We need the lowest upright of a torch lifter, the one that faces the plasma cut. It guides the free end of a ball screw and stops the carriage when it overruns.

Heights are from the foot, y from the centreline. The screw's axis is at 43.5. A bearing housing sits on the inner face: pilot 28 mm across and 5 long, four M3 screws on a 35 mm circle at 45 degrees. The screw's tail reaches 3 mm past that face. A 12 mm bumper with an M3 screw is on the same face, at y 29, height 50.5; a stalled carriage pushes it outward with 1,131 N.

The base has a seat 2 mm deep and 70.12 wide, with R2.5 corners, open at the outer end and 16 mm long. Four M6 screws come from below at y −29, 0, 14.5 and 29, 9 kN each. Folded sheet covers fix with M4: on top at y ±29, at the sides at height 37.

Yearly need: 600.

Spatter and dust come from the outer side, so I keep that side closed. The pilot bore is 28 mm, only 7 deep, with 9 mm of metal behind it. That is enough for the 5 mm pilot and the screw's tail.

The bumper sets the foot. 1,131 N at 50.5 mm is 57 N m, and a foot 15 mm thick between its broken edges needs 57 / (0.015 / 6) = 23 kN to stay shut. Four M6 give 36 kN. They also hold the plate by friction, since the push is toward the seat's open end. A plain neck of 10 mm below each thread gives the screws stretch.

The plate is milled from 6061-T6, 16 × 70 × 68 mm, and anodised black. The foot's corners are cut 3 mm at 45 degrees for the seat's radius. The two upper corners have 2 mm chamfers to clear the bends of a folded cover.

The part in CadQuery (millimetres):

```python
"""End plate. AXIS_Z and END_BUMPER_Z count from the base's underside, 8 below the plate's foot; the solid itself stands with its foot on z = 0."""

import math
import cadquery as cq

AXIS_Z = 51.5  # screw and motor axis
EDGE = 0.5  # broken edges and lead-ins
PITCH = {3: 0.5, 4: 0.7, 6: 1}  # metric coarse threads
CLEAR = {3: 3.4, 4: 4.5, 6: 6.6}  # clearance holes
CORNERS = ((-1, -1), (1, -1), (1, 1), (-1, 1))
BASE_T = 10
PLATE_SEAT = 2
PLATE_SEAT_R = 2.5
FOOT_Z = BASE_T - PLATE_SEAT
PLATE_T, PLATE_W, PLATE_H = 16, 70, 66 + PLATE_SEAT
PLATE_CORNER, END_PLATE_CORNER = 0.8, 2  # the end plate's upper corners clear the bends of a cover
FOOT_CORNER, FOOT_CORNER_H = PLATE_SEAT_R + 0.5, PLATE_SEAT + 0.3  # cut off the foot, to past both ends of the seat's round corners
BORE_Z = AXIS_Z - FOOT_Z  # the axis above a plate's foot
FOOT_NECK = 10
FOOT_THREAD = 22.5
NARROW_FOOT = (-29, 0, 14.5, 29)
COVER_Y, COVER_Z, COVER_THREAD = 29, 35 + PLATE_SEAT, 6
BUMPER_THREAD = 8
BUMPER_Y = 29
END_BUMPER_Z = 58.5
FLANGE_CIRCLE = 35
FLANGE_THREAD = 8.5
PILOT_D = 28
FLANGE_SCREWS = [(i * FLANGE_CIRCLE / math.sqrt(8), j * FLANGE_CIRCLE / math.sqrt(8)) for i, j in CORNERS]
PILOT_DEEP = 7  # blind in the end plate, which faces the cut


def tapped_hole(body, face, points, d, depth):
    """A blind thread, drilled three pitches deeper."""
    return (
        body.copyWorkplane(face)
        .pushPoints(points)
        .hole(d, depth)
        .pushPoints(points)
        .hole(d - PITCH[d], depth + 3 * PITCH[d])
    )


# Workplanes that look out of the plate
foot = cq.Workplane("YX", origin=(PLATE_T / 2, 0, 0))  # local x is y
top = cq.Workplane("XY", origin=(PLATE_T / 2, 0, PLATE_H))
inner = cq.Workplane("ZY", origin=(0, 0, BORE_Z))  # local x is z, local y is y
left = cq.Workplane("XZ", origin=(PLATE_T / 2, -PLATE_W / 2, COVER_Z))
right = cq.Workplane("ZX", origin=(PLATE_T / 2, PLATE_W / 2, COVER_Z))

# The plate with its foot: the origin is the middle of the foot's edge on the inner face.
plate = (
    cq.Workplane("XY")
    .box(PLATE_T, PLATE_W, PLATE_H, centered=(False, True, False))
    .edges("|X and <Z")
    .chamfer(PLATE_CORNER)
    .edges("|X and >Z")
    .chamfer(END_PLATE_CORNER)
    .faces("|X")
    .edges()
    .chamfer(EDGE)
)
foot_corners = (
    cq.Workplane("XY", origin=(PLATE_T / 2, 0, 0))
    .rarray(PLATE_T, PLATE_W, 2, 2)
    .polygon(4, 2 * FOOT_CORNER)
    .extrude(FOOT_CORNER_H)
)
plate = plate.cut(foot_corners)

foot_screws = [(y, 0) for y in NARROW_FOOT]
plate = tapped_hole(plate, foot, foot_screws, 6, FOOT_THREAD)
plate = plate.copyWorkplane(foot).pushPoints(foot_screws).hole(CLEAR[6], FOOT_NECK)

# The threads for the bearing housing's flange, a bumper and the side covers
plate = tapped_hole(plate, inner, [(z, y) for y, z in FLANGE_SCREWS], 3, FLANGE_THREAD)
plate = tapped_hole(plate, inner, [(END_BUMPER_Z - AXIS_Z, BUMPER_Y)], 3, BUMPER_THREAD)
for side in (left, right):
    plate = tapped_hole(plate, side, [(0, 0)], 4, COVER_THREAD)

plate = (
    plate.copyWorkplane(inner)
    .pushPoints([(0, 0)])
    .hole(PILOT_D, PILOT_DEEP)  # H7 for the FF10 support
    .faces("<X")
    .edges(cq.selectors.RadiusNthSelector(-1))
    .chamfer(EDGE)
)
plate = tapped_hole(plate, top, [(0, s * COVER_Y) for s in (-1, 1)], 4, COVER_THREAD)

result = plate
```
